Two rubber-tyred wheels draw film through a paste sachet machine. This block carries one of them and swings aside when the operator threads film.

Measure from the wheel shaft's horizontal axis and the block's rear end.
- Shaft: runs in two 10 x 22 x 6 bearings, outer faces 45 mm apart, the first flush with the rear end. A gear and a shaft collar push the bearings toward each other.
- Pivot pin: 9.95 mm, parallel to the shaft, 56 mm above it.
- Release rod: M8 end 14 mm long, entering square from the door side, 24 mm below the shaft and 31.2 mm from the rear end. Its shoulder seats 16 mm from the shaft's axis.
- Room: a fixed housing starts 20 mm from the axis on the other side. A steel plate stands 47 mm from the rear end, with a 2 mm washer between.

The tyre presses with 60 N, 90.7 mm in front of the rear end. The swing is under 3 degrees. It works inside the cabinet. We need 300 a year.

The two wheels must stay parallel, or the film runs off sideways. So I mill the block from solid 6061-T6, with one 21.99 mm bore right through for both bearings, and ream the 10 mm pivot hole in the same set-up.

The tyre overhangs the front bearing by 48.7 mm, and the bearings' middles are 39 mm apart. The front one therefore carries 60 x 87.7 / 39 = 135 N. A circlip groove on the inner side of each bearing takes the push from gear and collar.

The block is 32 mm wide, which leaves 4 mm to the fixed housing. Its 45 mm length and the 2 mm washer fill the 47 mm in front of the datum. The M8 thread is 16 mm deep, so the rod's shoulder seats before its end touches bottom. Between that thread and the bearing bore 9 mm of metal remains. The block is 102 mm high, enough to enclose the pivot above and the rod below.

The part in CadQuery (millimetres):

```python
"""Swing block, stood on its rear end, z = 0. The wheel shaft's axis is Z; in the machine +Y is up and -X is the door side."""

import cadquery as cq

PITCH = {3: 0.5, 4: 0.7, 5: 0.8, 6: 1, 8: 1.25, 10: 1.5}
SKIN = 1.2
FACE_T = 8
PLATE_BACK = -SKIN - FACE_T
PULL_Z = 444
PULL_BEARING_D = 22
PULL_BEARING_W = 6
PULL_SEAT = PULL_BEARING_D - 0.01
CIRCLIP_D = 23
CIRCLIP_GROOVE = 1.1
SWING_PIN_D = 10
HOUSING_L = 47
HOUSING_W = 32
SWING_GAP = 2
HOUSING_BACK, BEARING_SPAN = PLATE_BACK - HOUSING_L, HOUSING_L - SWING_GAP
SWING_Z = 500
RELEASE_X = -25
RELEASE_Z = 420
RELEASE_THREAD = 14


def tap(m, depth, plane, origin):
    """Blind tapped holes, drilled three pitches deeper than the thread."""
    pitch = PITCH[m]
    start = cq.Workplane(plane, origin=origin)
    core = start.circle((m - pitch) / 2).extrude(depth + 3 * pitch)
    thread = start.circle(m / 2).extrude(depth)
    return core.union(thread)


def bearing_seats(length):
    """One bore for both bearings; each stands against a circlip."""
    seats = cq.Workplane("XY").circle(PULL_SEAT / 2).extrude(length)
    for z in (PULL_BEARING_W, BEARING_SPAN - PULL_BEARING_W - CIRCLIP_GROOVE):
        groove = cq.Workplane("XY", origin=(0, 0, z)).circle(CIRCLIP_D / 2).extrude(CIRCLIP_GROOVE)
        seats = seats.union(groove)
    return seats


bottom, top = RELEASE_Z - PULL_Z - 10, SWING_Z - PULL_Z + 12

swing = (
    cq.Workplane("XY")
    .center(0, (bottom + top) / 2)
    .rect(HOUSING_W, top - bottom)
    .extrude(BEARING_SPAN)
    .cut(bearing_seats(BEARING_SPAN))
    .cut(
        cq.Workplane("XY")
        .center(0, SWING_Z - PULL_Z)
        .circle(SWING_PIN_D / 2)
        .extrude(BEARING_SPAN)
    )
    .cut(tap(8, RELEASE_THREAD + 2, "YZ", (-HOUSING_W / 2, RELEASE_Z - PULL_Z, RELEASE_X - HOUSING_BACK)))
)

result = swing
```
